- A linear axis is closed by a stationary steel strip, 62 × 0.2 mm. This part travels with the table and lifts the strip over the table's neck, one at each end of the neck.
- Datum: the flat surface it stands on, and the neck's upright end face.
- The strip's underside must be 13.5 high and level at the end face, then curve down away from it at a radius of 50, through 27 degrees.
- Fixing: one M4 thread in the end face, central, 6 high.
- The opening it stands in is 49 wide.
- The strip is pulled with about 30 N and slides over it at up to 0.6 m/s, both ways.
- It must come out lengthwise for replacement.
- 2,000 a year.

It is a wear part under sliding steel, so I mould it in acetal, which runs on steel with little friction. At 30 N of pull and 27 degrees of wrap, the pull presses the strip on with 2 × 30 × sin 13.5° = 14 N. The strip is also a spring: coming down 12 mm over a length of 48, with a modulus of 190,000 N/mm² and a section of 0.041 mm⁴, it adds about 12 × 190,000 × 0.041 × 12 / 48³ = 10 N. Some 24 N in all is still little for two runners.

Two runners, each 17 mm wide, carry the strip. Their tops follow the 50 mm radius for 22 mm, nearly the whole curve, so the strip isn't bent over an edge. Between them a 2 mm web takes the M4 screw, whose head stays well below the strip.

The runners are hollow with 2 mm walls and open at the back, against the neck. That keeps the wall even, so the sliding faces don't sink, and the part draws straight off its core. At 46 mm wide it clears the opening by 1.5 mm each side and pulls out lengthwise once its screw is undone. Before that, the table's end cap and the pad that lays the strip down again come off, and the strip is freed at that end and lifted, since it comes down in front of the screw.

The model, in CadQuery:

```python
"""Deflector. Stands on the flat surface at the neck's foot, screwed to the end of the neck, and comes out lengthwise. Y is up, Z away from the neck."""

import cadquery as cq

BOTH = (-1, 1)
CLEARANCE = {4: 4.5, 5: 5.5, 6: 6.6, 8: 9}
DIE_R = 0.6
STRIP_Z = 77
NECK_Z = 75.5
STRIP_LIFT = 12
STRIP_R = 50
WALL, DRAFT = 2, 1.5
DEFLECTOR_W, DEFLECTOR_L, RUNNER_W, DEFLECTOR_SCREW_H = 46, 22, 17, 6
DEFLECTOR_H = STRIP_Z + STRIP_LIFT - NECK_Z


def runners(inside):
    """The deflector's two ramps under the strip's curve, this far inside their skin."""
    curve = (
        cq.Workplane("ZY", origin=(0, DEFLECTOR_H - STRIP_R, 0))
        .circle(STRIP_R - inside)
        .extrude(DEFLECTOR_W, both=True)
    )
    return (
        cq.Workplane("XY")
        .pushPoints([(s * (DEFLECTOR_W - RUNNER_W) / 2, inside + DEFLECTOR_H) for s in BOTH])
        .rect(RUNNER_W - 2 * inside, 2 * DEFLECTOR_H)
        .extrude(DEFLECTOR_L - inside, taper=1)
        .intersect(curve)
        .edges("not <Z")
        .fillet(DIE_R)
    )


def deflector_skin():
    web = (
        cq.Workplane("XY", origin=(0, DEFLECTOR_SCREW_H, 0))
        .rect(DEFLECTOR_W - 2 * RUNNER_W + WALL, 2 * DEFLECTOR_SCREW_H - WALL)
        .extrude(WALL, taper=DRAFT)
        .faces(">Z")
        .workplane()
        .hole(CLEARANCE[4])
    )
    return runners(0).union(web)


result = deflector_skin().cut(runners(WALL))
```
